The carriage of a vertical lift joins guide block, ball nut and shelf. Datum: screw axis, carriage underside; front is −x.

- Guide block: face at x 15, 60 mm wide, reference edge at y +30. M4 threads only 4.5 mm deep, at y ±22.5, heights 14 and 34 mm.
- Ball nut: 20 mm body hanging 20 mm below its flange. Flange seat at height 37 mm, square to the guide; flange 37 mm along y, 24 mm across flats, 8 mm thick; M4 screws at x ±7.25, y ±12.56, reaching in 8 mm. The nut must find its own centre.
- Shelf: face at x −22; M4 at y ±14.5, heights 4.5 and 45.5 mm, reaching in 6 mm; tongue 5.94 mm high, 3 mm long, at height 25.5 mm.
- Optional sensor flag on either side: 6.4 mm wide, height 19 mm, M3 at x −3.5.
- Load: 180 N, 69.5 mm ahead of the axis.
- Within 63.5 mm wide, 54 mm high; 300 a year.

Everything meets in one block of 6061-T6, 37 × 60 × 50 mm without its shoulder, milled in five set-ups, tumbled and anodised. Guide face and shoulder are cut together. The shoulder, 1.5 mm thick and 2.5 mm long, lies on the guide block's reference edge and squares the nut's seat.

A channel 25.4 mm wide and 13 mm deep takes the nut's flange with 0.7 mm at each flat. The 20.5 mm bore leaves 0.25 mm round the body, so the nut settles on the screw before it is tightened.

The guide block's short threads need care. M4 × 35 screws sit in counterbores 5.9 mm deep, so they enter 3.9 mm of the 4.5. The counterbore floors are held within 0.05 mm for that reason.

A 3.2 mm deep groove takes the shelf's tongue and its weight. The upper shelf threads run through the channel's 9.3 mm front wall.

The model, in build123d:

```python
"""Carriage."""

import math
from build123d import *

HIGH = (Align.CENTER, Align.CENTER, Align.MAX)
PITCH = {1.6: 0.35, 2.5: 0.45, 3: 0.5, 4: 0.7}
DRILL_POINT = 140
RUN_OUT = 3  # pitches of drilled hole under a blind thread
MOUTH = 0.3  # countersink of tapped and reamed holes
EDGE = 0.3  # broken edges
LEAD_IN = 0.5  # chamfer of pilots and seats
FRAME_BACK = 40.5
BACK_T = 11
BACK_X = FRAME_BACK - BACK_T
COVER_THREAD = 5
RAIL_RECESS = 1.5
RAIL_X = BACK_X + RAIL_RECESS
BLOCK_H = 16
BLOCK_Z = 72.5
BLOCK_HOLES = [(y * 22.5, z * 10) for y in (-1, 1) for z in (-1, 1)]  # M4
CARRIAGE_FRONT, CARRIAGE_BACK, CARRIAGE_W, CARRIAGE_H, CARRIAGE_Z = -22, RAIL_X - BLOCK_H, 60, 50, 48.5
CHANNEL_W, CHANNEL_DEEP = 25.4, 13
CHANNEL_FLOOR = CARRIAGE_H - CHANNEL_DEEP
FLAG_Z, FLAG_W, FLAG_DEEP = 19, 6.4, 1.5  # seat of an optional sensor flag
FLAG_X = (CARRIAGE_FRONT + CARRIAGE_BACK) / 2
GROOVE_Z, GROOVE_W, GROOVE_DEEP = 25.5, 6, 3.2
CARRIAGE_HOLES = [(y, BLOCK_Z - CARRIAGE_Z + z) for y, z in BLOCK_HOLES]
CARRIAGE_HOLE_D, CARRIAGE_SINK_D, CARRIAGE_SCREW_L = 4.3, 7.5, 35
BLOCK_ENTRY = 3.9
CARRIAGE_SINK = CARRIAGE_BACK - CARRIAGE_FRONT - CARRIAGE_SCREW_L + BLOCK_ENTRY
SHOULDER_T, SHOULDER_H, SHOULDER_ROOT = 1.5, 2.5, 5  # on the far side; it bears on the guide block's reference edge
SHELF_SCREW_Y, SHELF_SCREW_END, SHELF_THREAD = 14.5, 4.5, 8
SHELF_SCREWS = [(s * SHELF_SCREW_Y, z) for z in (SHELF_SCREW_END, CARRIAGE_H - SHELF_SCREW_END) for s in (-1, 1)]
NUT_BORE, NUT_THREAD = 20.5, 9.5  # the nut centres itself on the hanging screw before it is tightened
NUT_PCD, NUT_HOLE_ANGLE = 29, 30
NUT_HOLES = [(x * NUT_PCD / 2 * math.sin(math.radians(NUT_HOLE_ANGLE)), y * NUT_PCD / 2 * math.cos(math.radians(NUT_HOLE_ANGLE))) for x in (-1, 1) for y in (-1, 1)]


def tap_drill(d):
    return round(d - PITCH[d], 2)


def drill_depth(d, thread):
    """Full-diameter depth of the drilled hole for a blind thread."""
    return thread + RUN_OUT * PITCH[d]


def point_length(d):
    return d / 2 / math.tan(math.radians(DRILL_POINT / 2))


def turned(*profile):
    """A round body through (radius, z) corners."""
    with BuildPart() as body:
        with BuildSketch(Plane.XZ):
            with BuildLine():
                Polyline(*profile, close=True)
            make_face()
        revolve(axis=Axis.Z)
    return body.part


def tapped_hole(d, thread):
    """A blind thread from z = 0 down: countersunk mouth, thread, drilled run-out and point."""
    r, core, deep = d / 2, tap_drill(d) / 2, drill_depth(d, thread)
    return turned((0, 0), (r + MOUTH, 0), (r, -MOUTH), (r, -thread), (core, -thread), (core, -deep), (0, -deep - point_length(2 * core)))


def lead_in_hole(d, depth, lead=MOUTH):
    """A flat-bottomed or through hole from z = 0 down, with a chamfered mouth."""
    return turned((0, 0), (d / 2 + lead, 0), (d / 2, -lead), (d / 2, -depth), (0, -depth))


def facing(direction, *points):
    """Places on a face that looks along direction."""
    return [Plane(origin=point, z_dir=direction).location for point in points]


with BuildPart() as carriage:
    with BuildSketch(Plane.YZ.offset(CARRIAGE_FRONT)):
        Rectangle(CARRIAGE_W, CARRIAGE_H, align=(Align.CENTER, Align.MIN))
    extrude(amount=CARRIAGE_BACK - CARRIAGE_FRONT)
    chamfer(carriage.faces().sort_by(Axis.X)[0].edges(), EDGE)
    chamfer(carriage.faces().sort_by(Axis.X)[-1].edges().sort_by(Axis.Y)[0], EDGE)
    with BuildSketch() as shoulder:
        with Locations((CARRIAGE_BACK - SHOULDER_ROOT, CARRIAGE_W / 2)):
            Rectangle(SHOULDER_ROOT + SHOULDER_H, SHOULDER_T, align=Align.MIN)
        chamfer(shoulder.vertices().group_by(Axis.X)[-1].sort_by(Axis.Y)[0], EDGE)
    extrude(amount=CARRIAGE_H)
    with Locations((0, 0, CARRIAGE_H)):
        Box(CHANNEL_W, CARRIAGE_W + 2 * SHOULDER_T, CHANNEL_DEEP, align=HIGH, mode=Mode.SUBTRACT)
    with Locations((CARRIAGE_FRONT, 0, GROOVE_Z)):
        Box(2 * GROOVE_DEEP, CARRIAGE_W, GROOVE_W, mode=Mode.SUBTRACT)
    with Locations((0, 0, CHANNEL_FLOOR)):
        add(lead_in_hole(NUT_BORE, CHANNEL_FLOOR, LEAD_IN), mode=Mode.SUBTRACT)
    with Locations(*[(x, y, CHANNEL_FLOOR) for x, y in NUT_HOLES]):
        add(tapped_hole(4, NUT_THREAD), mode=Mode.SUBTRACT)
    with Locations(*facing((-1, 0, 0), *[(CARRIAGE_FRONT, y, z) for y, z in CARRIAGE_HOLES])):
        CounterBoreHole(CARRIAGE_HOLE_D / 2, CARRIAGE_SINK_D / 2, CARRIAGE_SINK)
    with Locations(*facing((-1, 0, 0), *[(CARRIAGE_FRONT, y, z) for y, z in SHELF_SCREWS[:2]])):
        add(tapped_hole(4, SHELF_THREAD), mode=Mode.SUBTRACT)
    with Locations(*facing((-1, 0, 0), *[(CARRIAGE_FRONT, y, z) for y, z in SHELF_SCREWS[2:]])):  # M4 through the channel's front wall
        add(lead_in_hole(4, -CARRIAGE_FRONT), mode=Mode.SUBTRACT)
    for s in (-1, 1):
        with Locations((FLAG_X, s * CARRIAGE_W / 2, FLAG_Z)):
            Box(CARRIAGE_BACK - CARRIAGE_FRONT + 2 * SHOULDER_H, 2 * FLAG_DEEP, FLAG_W, mode=Mode.SUBTRACT)
        with Locations(*facing((0, s, 0), (FLAG_X, s * (CARRIAGE_W / 2 - FLAG_DEEP), FLAG_Z))):
            add(tapped_hole(3, COVER_THREAD), mode=Mode.SUBTRACT)

result = carriage.part
```
